This ring closes an air spring around its piston and holds the diaphragm's rim. Heights are from the chamber flange's top face.

- Flange: register of 104 mm diameter, 4 mm deep; four M8 screws on a 164 mm circle, on the x and y axes. An O-ring of 130 x 3 mm seals 0.7 MPa.
- The piston with its diaphragm, 79 mm in diameter here, moves through the ring. A cup of 94 mm diameter below it, its rim at −19 mm, must be stopped after 16 mm of lift, against 4 kN.
- Above: a clamp ring with a step of 119.8 mm diameter reaching 1.6 mm below its joint face, and a nose of 110 mm reaching 3.2 mm. The diaphragm's rim, 119 mm in diameter, must be squeezed to 0.8 mm under the nose and 2.4 mm under the step.
- Eight M5 clamp screws on a 148 mm circle, the first 22.5° from the x axis, reach 7 mm in.
- A 16 mm sleeve at (56, −79) sways 4 mm.
- 400 a year.

The clamp ring fixes the recess: 4 mm deep leaves 0.8 mm under the nose and 2.4 mm under the step. At 120 mm diameter it also centres the clamp ring.

The bore is 86 mm, wide enough for the piston and narrow enough to catch the cup. A spigot of 103.8 mm reaches 3 mm down into the flange. Its end is the stop, 16 mm above the cup's rim. The bore's upper edge is rounded to 1.5 mm, so that a slack diaphragm is not cut.

The body is 8 mm thick, enough for the M5 threads. They run right through, but break out beyond the O-ring's groove and cannot leak. The groove is 2.3 mm deep, which squeezes the 3 mm cord by 0.7 mm. Flats 156 mm across clear the sleeve.

It is 6061, turned on both sides from a laser-cut blank, then milled and drilled.

The part in CadQuery (millimetres):

```python
"""Roof ring. Its origin is the face that lies on the barrel's flange. The limit cup meets its spigot."""

import cadquery as cq

FLANGE_D = 180
FLANGE_FLATS, FLANGE_SCREW, FLANGE_SCREWS, FLANGE_BOLT_R = 156, 8, 4, 82
REGISTER_D, REGISTER_H, REGISTER_PLAY = 104, 3, 0.2  # centres the roof ring in the flange
ROOF_T, ROOF_BORE, ROOF_EDGE_R = 8, 86, 1.5
CLAMP_SCREW = 5
CLAMP_SCREW_R = 74
CLAMP_SCREWS = 8
CLAMP_SCREW_START = 180 / CLAMP_SCREWS
SEAL_BORE, SEAL_CORD, SEAL_GROOVE_W, SEAL_GROOVE_H = 130, 3, 4, 2.3
SEAL_GROOVE_D = SEAL_BORE + 2 * SEAL_CORD
RECESS_D = 120
RECESS_H = 4
EDGE = 0.5
CLEAR = {3: 3.4, 4: 4.5, 5: 5.5, 6: 6.6, 8: 9}


def rims(part, z):
    """The round edges at height z, from the smallest to the largest."""
    return part.edges("%CIRCLE").filter(lambda e: abs(e.Center().z - z) < 0.01).sort(lambda e: e.radius())


def flats():
    """Four flats, one of which clears the sleeve."""
    return cq.Workplane("XY").box(FLANGE_FLATS, FLANGE_FLATS, FLANGE_D).rotate((0, 0, 0), (0, 0, 1), 45)


register = cq.Workplane("XY").circle((REGISTER_D - REGISTER_PLAY) / 2).extrude(-REGISTER_H)
ring = (
    cq.Workplane("XY")
    .circle(FLANGE_D / 2)
    .extrude(ROOF_T)
    .union(register)
    .faces(">Z")
    .workplane()
    .cboreHole(ROOF_BORE, RECESS_D, RECESS_H)
)
ring = rims(ring, -REGISTER_H).chamfer(EDGE)
ring = rims(ring, ROOF_T)[0].chamfer(EDGE)
ring = rims(ring, ROOF_T - RECESS_H)[0].fillet(ROOF_EDGE_R)

seal_groove = (
    cq.Workplane("XY")
    .circle(SEAL_GROOVE_D / 2)
    .circle(SEAL_GROOVE_D / 2 - SEAL_GROOVE_W)
    .extrude(SEAL_GROOVE_H)
)
result = (
    ring.cut(seal_groove)
    .intersect(flats())
    .faces(">Z")
    .workplane(origin=(0, 0, 0))
    .polarArray(FLANGE_BOLT_R, 0, 360, FLANGE_SCREWS)
    .hole(CLEAR[FLANGE_SCREW])
    .faces(">Z")
    .workplane(origin=(0, 0, 0))
    .polarArray(CLAMP_SCREW_R, CLAMP_SCREW_START, 360, CLAMP_SCREWS)
    .hole(CLAMP_SCREW)
)
```
